- Job: fixed base of a painting robot arm, housing its swivel drive. 300 a year.
- Datum: swivel axis, z = 0 at the floor, x rearward.
- Floor plate: M10 threads on a 160 mm square; 6 mm pins at (-84, -54) and (84, 54).
- Swivel reducer: seat z = 222, body Ø115 reaching 32.5 down, twelve M5 on Ø132.
- Rotating skirt, Ø200, from z = 208 up: its lip seal runs on a sleeve over Ø150.
- Drive pack: 124 wide, z = 24 to 184, enters from the rear; hangs on four M5 pillars on Ø132 at 45°, tops z = 200.
- Rear cover: plane x = 130; M5 at (y, z) = (±44, 188), (±79, 112), (±50, 33).
- Bottom lid: Ø171, M4 at six places on Ø161.
- Optional range limiter: two M6 at x = 114, y = ±6, z = 222.
- Loads: 350 N·m from the shoulder, 400 mm up, which tilts the foot by about 580 N·m; 300 N·m twisting. Wet overspray.

The drive pack needs a hollow body with a large rear opening. At 300 a year, I sand-cast it in A356 round one core, with 5.5 mm walls, and paint it.

A round column, Ø180 at its waist, grows from a 190 mm square foot and opens into a neck at the rear. With the arm upright and its mass acting about 0.6 m above the shoulder, the shoulder's 350 N·m also pushes sideways with 350 / 0.6 = 580 N, so the foot is tilted by 350 + 580 × 0.4 = 580 N·m. That pulls about 580 / 0.160 / 2 = 1.8 kN on each of two bolts. Crossed reliefs 3 mm deep leave the foot bearing near its corners. The neck overhangs the rear bolts, so flats there give a spanner room.

The Ø115 reducer bore and Ø150 seal track are cut from above in one setting, which keeps the seal concentric with the joint. The pillar screws sink into the same roof, between the reducer's threads, so the reducer's flange lies flat over them. A block on the neck carries the range limiter's threads.

The model, in CadQuery:

```python
"""Pedestal."""

import math
import cadquery as cq

STOCK = 2  # left on cast faces for machining
DRAFT = 1.2  # degrees
LEAD = 0.5  # lead-in chamfers
PITCH = {4: 0.7, 5: 0.8, 6: 1}
CLEAR = {5: 5.5, 10: 11}
SINK = {5: 9.5}  # counterbores for ISO 4762 heads


def circle_of(pcd, count, start=0.0):
    """Spots evenly spaced on a bolt circle."""
    turns = [math.radians(start + 360 * k / count) for k in range(count)]
    return [(pcd / 2 * math.cos(t), pcd / 2 * math.sin(t)) for t in turns]


GEAR_PCD, GEAR_SCREWS, GEAR_SCREW, GEAR_BODY = 132, 12, 5, 115
SWIVEL_SEAL = 150
FOOT, FOOT_T, FOOT_BOLT = 190, 16, 10
FOOT_SPOTS = [(80, 80), (-80, 80), (-80, -80), (80, -80)]
ANCHOR_SPOTS, ANCHOR_SEAT = [spot for spot in FOOT_SPOTS if spot[0] < 0], 14
FOOT_RELIEF = (66, 3)  # wide, deep
REAR_ANCHOR_SEAT = (69, 63.5, 14.5)  # x, y and z at which the flats round the two rear holes begin
FOOT_DOWELS = [(-84, -54), (84, 54)]  # reamed from below, for the base plate's pins
COLUMN = [(98, 0), (93.6, 17), (91.8, 30), (90.5, 60), (89.8, 110), (91.3, 150), (95, 182), (99, 204)]  # radius, z
PEDESTAL_WALL, PEDESTAL_TOP, NECK_BLEND = 5.5, 207, 8
SWIVEL_SEAT, CEILING = 222, 206
BOTTOM_OPENING = 152
BOTTOM_RECESS = (172, 6)
BOTTOM_SPOTS = circle_of(161, 6)
NECK_END = 130
NECK_ROWS = [(20, 22, 186, 72, 2.1, 2.3), (75, 14, 195, 80, 2.25, 2.6), (NECK_END + STOCK, 13, 205, 87, 2.6, 2.9)]  # x, z low, z high, half width, fullness above, below
STOP_BLOCK = [(103, 197), (127, 200), (125, SWIVEL_SEAT + STOCK), (103.5, SWIVEL_SEAT + STOCK)]
STOP_BLOCK_HALF, STOP_BLOCK_SPOTS = 14, [(114, -6), (114, 6)]
REAR_TOP_SPOTS = [(-44, 188), (44, 188)]
REAR_SIDE_SPOTS = [(-79, 112), (79, 112)]
REAR_LOW_SPOTS = [(-50, 33), (50, 33)]
REAR_SPOTS = REAR_TOP_SPOTS + REAR_SIDE_SPOTS + REAR_LOW_SPOTS
PILLAR_SPOTS = circle_of(GEAR_PCD, 4, 45)
PILLAR_TOP = 200
PILLAR_SEAT = SWIVEL_SEAT - 5.5
SKIRT_R = 100
DOWEL = 6  # ISO 2338


def turned(profile):
    """A solid of revolution about z from (radius, z) corners."""
    return cq.Workplane("XZ").polyline(profile).close().revolve(360, (0, 0, 0), (0, 1, 0))


def span(a0, a1, b0, b1):
    """The corners of a rectangle from a0 to a1 and b0 to b1."""
    return [(a0, b0), (a1, b0), (a1, b1), (a0, b1)]


def slope(depth, degrees=DRAFT):
    return abs(depth) * math.tan(math.radians(degrees))


def ridged(spots, half, degrees=DRAFT):
    """A prism along y that has its full outline, anticlockwise in x and z, at the parting, y = 0, and draft to both sides."""
    corners = [cq.Vector(x, z, 0) for x, z in spots]
    inset = []
    for before, corner, after in zip(corners[-1:] + corners[:-1], corners, corners[1:] + corners[:1]):
        u, v = (corner - before).normalized(), (after - corner).normalized()
        p = corner + (v - u) * (slope(half, degrees) / u.cross(v).z)
        inset.append((p.x, p.y))
    wires = [
        cq.Wire.makePolygon([cq.Vector(x, y, z) for x, z in ring], close=True)
        for y, ring in ((-half, inset), (0, spots), (half, inset))
    ]
    return cq.Workplane(obj=cq.Solid.makeLoft(wires, True))


def oval(x, low, high, half, full, low_full):
    """A superellipse across x, from low to high and half to each side in y. Fullness 2 is an ellipse, 3 is full."""
    def point(t):
        power = 2 / (full if math.cos(t) > 0 else low_full)
        along = (low + high) / 2 + (high - low) / 2 * math.copysign(abs(math.cos(t)) ** power, math.cos(t))
        across = half * round(math.sin(t), 9) ** power
        return cq.Vector(x, across, along)

    fine = [point(math.radians(k / 2)) for k in range(361)]
    run = [0]
    for a, b in zip(fine, fine[1:]):
        run.append(run[-1] + (b - a).Length)
    points = [fine[0]]
    for k in range(1, 10):
        s = run[-1] * k / 10
        i = max(j for j in range(360) if run[j] <= s)
        points.append(fine[i] + (fine[i + 1] - fine[i]) * ((s - run[i]) / (run[i + 1] - run[i])))
    points.append(fine[-1])
    sides = [
        cq.Edge.makeSpline(
            [cq.Vector(p.x, way * p.y, p.z) for p in points],
            [cq.Vector(0, k * way * run[-1] / 10, 0) for k in (1, -1)],
            parameters=list(range(11)),
            scale=False,
        )
        for way in (1, -1)
    ]
    return cq.Wire.assembleEdges(sides)


def neck(wall=0.0):
    """The rear neck, or the room inside it."""
    wires = [oval(x, low + wall, high - wall, half - wall, *full) for x, low, high, half, *full in NECK_ROWS]
    return cq.Workplane(obj=cq.Solid.makeLoft(wires))


def column(wall, below, above):
    """The waisted column, closed by the corners below and above its curve."""
    curve = [(wall - r, z) for r, z in COLUMN if below[-1][1] < z < above[0][1]]
    rest = [(-r, z) for r, z in (*above, *below)]
    return (
        cq.Workplane("XZ")
        .spline(curve)
        .polyline(rest, includeCurrent=True)
        .close()
        .revolve(360, (0, 0, 0), (0, 1, 0))
    )


def holes(work, spots, profile, way=-1):
    """Round holes at spots on a workplane, from (radius, depth) corners; way is the direction of the drill along its normal."""
    tool = turned([(r, way * depth) for r, depth in profile]).val()
    return work.pushPoints(spots).eachpoint(lambda spot: tool.moved(spot), True)


def tapped(m, depth):
    """Metric coarse threads to a depth, drilled three pitches further."""
    core, drilled = (m - PITCH[m]) / 2, depth + 3 * PITCH[m]
    return [(0, -1), (m / 2, -1), (m / 2, depth), (core, depth), (core, drilled), (0, drilled + slope(core, 20))]


def reamed(d, depth):
    """H7 holes for dowels, with a pilot that ends in the drill's point."""
    r, pilot = d / 2, d / 2 - 0.1
    return [(0, -1), (r, -1), (r, depth), (pilot, depth), (pilot, depth + 1), (0, depth + 1 + slope(pilot, 20))]


# skin
half, rise, spigot = FOOT / 2, slope(FOOT / 2), SWIVEL_SEAL / 2 + STOCK
top = [(COLUMN[-1][0], PEDESTAL_TOP + STOCK), (spigot, PEDESTAL_TOP + STOCK), (spigot, SWIVEL_SEAT + STOCK), (0, SWIVEL_SEAT + STOCK)]
foot = ridged(span(-half - rise, half + rise, -STOCK - 4, FOOT_T + rise), half)
foot = foot.edges().filter(lambda e: abs(e.Center().x) > half - 1 and abs(e.Center().y) > half - 1).fillet(5)
skin = (
    column(0, [(0, -1), (COLUMN[0][0], -1)], top)
    .union(neck())
    .edges()
    .filter(lambda e: 20 < e.Center().x < 110 and e.BoundingBox().zlen > 50)
    .fillet(NECK_BLEND)
    .intersect(cq.Workplane("XY", origin=(0, 0, FOOT_T - 2)).box(400, 400, 400, centered=(True, True, False)))
    .union(foot)
    .union(ridged(span(40, half - 1, 8, 34), 46))  # web between foot and neck
    .union(ridged(STOP_BLOCK, STOP_BLOCK_HALF, 4))
)

# core
wall, mouth, bore = PEDESTAL_WALL, BOTTOM_OPENING / 2 - STOCK, GEAR_BODY / 2 - STOCK
recess, ledge, deck = BOTTOM_RECESS[0] / 2 - STOCK, BOTTOM_RECESS[1] - STOCK, PEDESTAL_TOP - wall
below = [(0, -10), (recess, -10), (recess, ledge), (mouth, ledge), (mouth, FOOT_T + 2), (COLUMN[2][0] - wall - 3, FOOT_T + 5)]
above = [(COLUMN[-1][0] - wall - 2, deck), (bore + 16, deck), (bore + 13, CEILING), (bore, CEILING), (bore, SWIVEL_SEAT + 10), (0, SWIVEL_SEAT + 10)]
pillars = cq.Workplane("XY", origin=(0, 0, PILLAR_TOP)).pushPoints(PILLAR_SPOTS).circle(7).extrude(15)
core = column(wall, below, above).union(neck(wall)).cut(pillars)

# round bosses for the rear cover, each webbed to the wall that lies beyond it
for y, z in REAR_SPOTS:
    outward = math.degrees(math.atan2(z - REAR_SIDE_SPOTS[0][1], y))
    boss = (
        cq.Workplane("YZ", origin=(NECK_END - 18, y, z))
        .transformed(rotate=(0, 0, outward))
        .center(7.5, 0)
        .rect(30, 15)
        .extrude(23)
        .edges("|X")
        .fillet(6.5)
    )
    core = core.cut(boss)

# foot, reducer seat, stop block and rear flange
body = skin.cut(core).intersect(
    cq.Workplane("XY").box(2 * NECK_END, 2 * NECK_END, SWIVEL_SEAT, centered=(True, True, False))
)

# foot relief
body = body.cut(cq.Workplane("XY").rect(FOOT + 26, FOOT_RELIEF[0]).extrude(FOOT_RELIEF[1]))
body = body.cut(cq.Workplane("XY").rect(FOOT_RELIEF[0], FOOT + 26).extrude(FOOT_RELIEF[1]))

# bottom plate recess and bottom opening
body = body.cut(cq.Workplane("XY").circle(BOTTOM_RECESS[0] / 2).extrude(BOTTOM_RECESS[1]))
body = body.cut(cq.Workplane("XY").circle(BOTTOM_OPENING / 2).extrude(FOOT_T + 4))

# seal track
r, outer = SWIVEL_SEAL / 2, SKIRT_R + 1.5
body = body.cut(turned([
    (r, PEDESTAL_TOP), (outer, PEDESTAL_TOP), (outer, SWIVEL_SEAT + 1),
    (r - LEAD, SWIVEL_SEAT + 1), (r - LEAD, SWIVEL_SEAT), (r, SWIVEL_SEAT - LEAD),
]))

# reducer bore
r = GEAR_BODY / 2
body = body.cut(turned([
    (0, PILLAR_TOP - 3), (r, PILLAR_TOP - 3), (r, SWIVEL_SEAT - LEAD),
    (r + LEAD, SWIVEL_SEAT), (r + LEAD, SWIVEL_SEAT + 1), (0, SWIVEL_SEAT + 1),
]))

# anchor seats
body = body.cut(
    cq.Workplane("XY", origin=(0, 0, ANCHOR_SEAT)).pushPoints(ANCHOR_SPOTS).circle(11).extrude(FOOT_T + 2 - ANCHOR_SEAT)
)
body = body.cut(
    cq.Workplane("YZ", origin=(REAR_ANCHOR_SEAT[0], 0, 0))
    .pushPoints([(way * (REAR_ANCHOR_SEAT[1] + 21), REAR_ANCHOR_SEAT[2] + 6.5) for way in (1, -1)])
    .rect(42, 13)
    .extrude(30)
    .edges("|X")
    .fillet(6)
)

# anchor holes
body = body.cut(
    cq.Workplane("XY", origin=(0, 0, -1)).pushPoints(FOOT_SPOTS).circle(CLEAR[FOOT_BOLT] / 2).extrude(FOOT_T + 2)
)

# pillar screws
body = body.cut(
    cq.Workplane("XY", origin=(0, 0, PILLAR_SEAT)).pushPoints(PILLAR_SPOTS).circle(SINK[5] / 2).extrude(SWIVEL_SEAT + 1 - PILLAR_SEAT)
)
body = body.cut(
    cq.Workplane("XY", origin=(0, 0, PILLAR_TOP - 1)).pushPoints(PILLAR_SPOTS).circle(CLEAR[5] / 2).extrude(PILLAR_SEAT - PILLAR_TOP + 2)
)

# foot dowels, then threads for the bottom plate, reducer, range limiter and rear cover
seat = cq.Plane(origin=(0, 0, SWIVEL_SEAT), xDir=(1, 0, 0), normal=(0, 0, 1))
body = (
    body.cut(holes(cq.Workplane("XY"), FOOT_DOWELS, reamed(DOWEL, 9), 1))
    .cut(holes(cq.Workplane("XY", origin=(0, 0, BOTTOM_RECESS[1])), BOTTOM_SPOTS, tapped(4, 8), 1))
    .cut(holes(cq.Workplane(seat), circle_of(GEAR_PCD, GEAR_SCREWS), tapped(GEAR_SCREW, 10.5)))
    .cut(holes(cq.Workplane(seat), STOP_BLOCK_SPOTS, tapped(6, 10)))
    .cut(holes(cq.Workplane("YZ", origin=(NECK_END, 0, 0)), REAR_SPOTS, tapped(5, 11.5)))
)

result = body
```
